A quarter-turn gas valve needs the moving element that opens and shuts its 4.75 mm passage and carries the handle's turn, at most 2 N·m, down to it; one PTFE capsule, squeezed round the element, has to seal both passage and stem. With heights taken from the passage's axis, the capsule fills a 14 mm bore from -5.5 to 5.5 mm, metal port rings inside it begin 4.9 mm from the turning axis, guide rings and a packing bolt with 6.1 mm bores reach up to 26 mm, and the handle's 6 mm bore runs from 27 to 36 mm, with an M4 set screw at 32 mm that points square to the handle's length. The handle must lie along the passage when open, the gas is nitrogen, argon, dry air or oxygen at up to 34.5 bar (proof 52), the range is -40 to 70 °C, and 3,000 a year are wanted.

Ball and stem are one piece, turned from 316, so there is no slot between them to wear loose, and the capsule that seals the ball also seals the stem. Gas cannot blow the stem out either: at proof it lifts with 27.8 mm² x 5.2 MPa = 145 N, and the ball is 3 mm wider than the stem.

The ball is 9 mm across, which leaves 0.4 mm to the port rings. Turned shut, its 4.75 mm cross bore and the port each take 32° to either side of their axes, so 26° of solid ball, about 2 mm, lies between their edges. A short stub below the ball steadies it in the PTFE against the 61 N that 34.5 bar puts on the port.

The 5.95 mm stem turns freely in the 6.1 mm bores and slips into the handle's 6 mm one. A flat 0.8 mm deep, from 27.5 mm up, takes the set screw. It faces square to the cross bore, so the handle lines up with the passage. The ball still has to be polished, and the piece passivated and degreased for oxygen.

The part in FreeCAD (millimetres):

```python
"""Ball stem."""

import FreeCAD as App
import Part
from FreeCAD import Vector

EDGE = 0.3  # broken edges
INLET_D = 4.75
BALL_D, STEM_D, STEM_FOOT_Z, STEM_TOP, STEM_FLAT, STEM_FLAT_Z = 9, 5.95, -5.2, 36, 0.8, 27.5


def rod(d, z0, z1):
    """A cylinder about Z, from z0 up to z1."""
    return Part.makeCylinder(d / 2, z1 - z0, Vector(0, 0, z0))


stem = rod(STEM_D, STEM_FOOT_Z, STEM_TOP)
stem = stem.makeChamfer(EDGE, [e for e in stem.Edges if isinstance(e.Curve, Part.Circle)])

ball = Part.makeSphere(BALL_D / 2)
ball.rotate(Vector(0, 0, 0), Vector(0, 0, 1), 90)
stem = stem.fuse(ball).removeSplitter()

inlet = Part.makeCylinder(INLET_D / 2, 2 * BALL_D, Vector(-BALL_D, 0, 0), Vector(1, 0, 0))
flat = Part.makeBox(
    STEM_D, STEM_D, STEM_TOP, Vector(-STEM_D / 2, STEM_D / 2 - STEM_FLAT, STEM_FLAT_Z)
)
stem = stem.cut(inlet).cut(flat)

result = stem
Part.show(result)
```
